A sheet-metal housing on the back of a road signal needs a lockable door that keeps rain off its rim and swings right back, 180°.

Datum: centre of the housing's back plate; x right, y up, z outwards. The housing is 190 mm wide, 200 mm high and 70 mm deep, with a 2 mm rim. At the left it has two ears, 8 mm in radius, with pivot holes for M5 screws at x -103, z 62. Their outer faces are at y ±100, and a 6 mm spacer goes on each. A foam ring, 5 mm thick and 198 x 208 mm outside, is stuck inside the door and should be squeezed to 3.3 mm. The cam lock has a 19 mm body with two flats 16 mm apart. It sits at x 58, y 0, and its collar bears on the outside at z 75.3.

Expect driving rain, frost and people who pry. 1,500 a year.

The lock's collar at z 75.3 and the foam at 3.3 mm above the 70 mm rim leave 2 mm for the sheet. I use 5052-H32, laser cut and folded.

Three sides have flanges, 22 mm deep. They reach nearly 17 mm past the rim, so rain drips off outside the seal and a screwdriver finds no open joint on those sides. The upper and lower flanges stand 106 mm from the middle, just outside the spacers. They carry the pivots themselves, in 5.3 mm holes 13.3 mm behind the outer face, and no separate hinge is needed. The right flange keeps 6 mm from the housing: the foam ring reaches 4 mm past the wall there, and the bend takes 2 mm more. The swing alone needs only 0.2 mm.

The left side has no flange, because one there would strike the housing as the door turns back.

The flat area inside just holds the 198 x 208 mm foam ring between the bends. The lock's hole is 19.2 mm with flats 16.2 mm apart, so that the lock cannot turn with the key. Overall the door measures 216 x 216 mm, as the upper and lower flanges run 1.8 mm past the plate at the left.

The model, in CadQuery:

```python
"""Controller door, lying on its outer face.

The origin is the middle of the flat plate's outer face, at x -6, y 0, z 75.3 on the housing.
Here z runs inwards, toward the housing, and y runs down.
"""

import math

import cadquery as cq

SHEET = 2
CASE_W = 190
CASE_H = 200
CASE_D = 70
PIVOT_X, PIVOT_Z, EAR_R, PIVOT_HOLE, PIVOT_WASHER = -CASE_W / 2 - 8, CASE_D - 8, 8, 5.3, 6
LID_Z, LID_FLANGE, LID_GAP = CASE_D + 3.3 + SHEET, 22, 6
LOCK_X = 58
LOCK_D = 19
LOCK_FLATS = 16
UP = (True, True, False)
FOLD = 2 * SHEET  # outside radius of every bend


def tray(w, h, height, sides):
    """A flat bottom of w x h with a flange folded up at each angle in sides, with a gap at each corner."""
    folded = cq.Workplane("XY").box(w, h, SHEET, centered=UP)
    inside = FOLD - SHEET
    c = math.sqrt(0.5)
    for angle in sides:
        reach, span = (h / 2, w) if angle % 180 else (w / 2, h)
        bend = (
            cq.Workplane("XZ")
            .moveTo(reach, 0)
            .threePointArc((reach + FOLD * c, FOLD - FOLD * c), (reach + FOLD, FOLD))
            .lineTo(reach + inside, FOLD)
            .threePointArc((reach + inside * c, FOLD - inside * c), (reach, SHEET))
            .close()
            .extrude(span / 2, both=True)
        )
        flange = (
            cq.Workplane("XY", origin=(reach + FOLD - SHEET / 2, 0, FOLD))
            .box(SHEET, span + 2 * (FOLD - SHEET - 0.2), height - FOLD, centered=UP)
        )
        folded = folded.union(bend.union(flange).rotate((0, 0, 0), (0, 0, 1), angle))
    return folded


LID_ENDS = (PIVOT_X - EAR_R, CASE_W / 2 + LID_GAP + SHEET - FOLD)
LID_X = sum(LID_ENDS) / 2
LID_TRAY = (LID_ENDS[1] - LID_ENDS[0], CASE_H + 2 * (PIVOT_WASHER + SHEET - FOLD), LID_FLANGE, (0, 90, 270))

pivot = (
    cq.Workplane("XZ", origin=(PIVOT_X - LID_X, 0, LID_Z - PIVOT_Z))
    .circle(PIVOT_HOLE / 2)
    .extrude(CASE_H, both=True)
)
lock = (
    cq.Workplane("XY", origin=(LOCK_X - LID_X, 0, 0))
    .circle(LOCK_D / 2 + 0.1)
    .extrude(SHEET)
    .intersect(
        cq.Workplane("XY", origin=(LOCK_X - LID_X, 0, 0))
        .box(LOCK_D + 1, LOCK_FLATS + 0.2, SHEET, centered=UP)
    )
)
lid = tray(*LID_TRAY).cut(pivot).cut(lock)

result = lid
```
